Two push buttons, for mode and colour, are wanted on the underside of an outdoor lamp. They work two small switches on a circuit board and must keep jets of water out of the case.

Take the inner face of the case's floor as datum. The floor is 2 mm thick there, with two holes of 8.6 mm, 13 mm apart. Round the holes is a flat of 30 x 17 mm. The circuit board is screwed down 2.3 mm above the datum, its switches facing the holes. Outside, the surrounding case stands 3.5 mm beyond the floor's outer face, and the buttons should stay below it so that they aren't pressed when the lamp is put down.

A thumb must feel the switch. Temperatures run from -10 to 40 °C, and we build 100,000 lamps a year.

One silicone moulding does both jobs, button and seal, with no separate gasket. It is compression moulded and trapped under the board.

A wall 1.5 mm thick runs round its edge, 3 mm high in a space of 2.3 mm. The board squeezes it by 0.7 mm, or 23%, and that presses the pad's rim onto the floor all round both holes. The outline is 28 x 15 mm, so it lies wholly on the 30 x 17 mm flat.

Inside the wall the pad thins to a 0.6 mm skin, which bends easily under a thumb and leaves 1.7 mm up to the board for the switches.

The keys are 8 mm across, with 0.3 mm of play all round in their holes. They are 3.5 mm long, so they stand 1.5 mm out of the floor and stay 2 mm below the case round them. Their ends are rounded by 1 mm.

CAD program (FreeCAD, mm):

```python
"""Keypad."""

import FreeCAD as App
import Part
from FreeCAD import Vector

WALL = 2
KEYPAD_W = 28
KEYPAD_D = 15
KEYPAD_H = 3
KEY_D = 8
KEY_X = 6.5


def rounded(z, width, depth, radius, inset=0):
    w = width - 2 * inset
    d = depth - 2 * inset
    box = Part.makeBox(w, d, KEYPAD_H, Vector(-w / 2, -d / 2, z))
    uprights = [e for e in box.Edges if abs(e.tangentAt(e.FirstParameter).z) > 0.9]
    return box.makeFillet(radius - inset, uprights)


def key(x):
    height = WALL + 1.5
    body = Part.makeCylinder(KEY_D / 2, height, Vector(x, 0, -height))
    rim = [e for e in body.Edges if e.CenterOfMass.z < -height + 0.01]
    return body.makeFillet(1, rim)


keys = [key(-KEY_X), key(KEY_X)]

keypad = (
    rounded(0, KEYPAD_W, KEYPAD_D, 4)
    .cut(rounded(0.6, KEYPAD_W, KEYPAD_D, 4, 1.5))
    .multiFuse(keys)
    .removeSplitter()
)

result = keypad
Part.show(result)
```
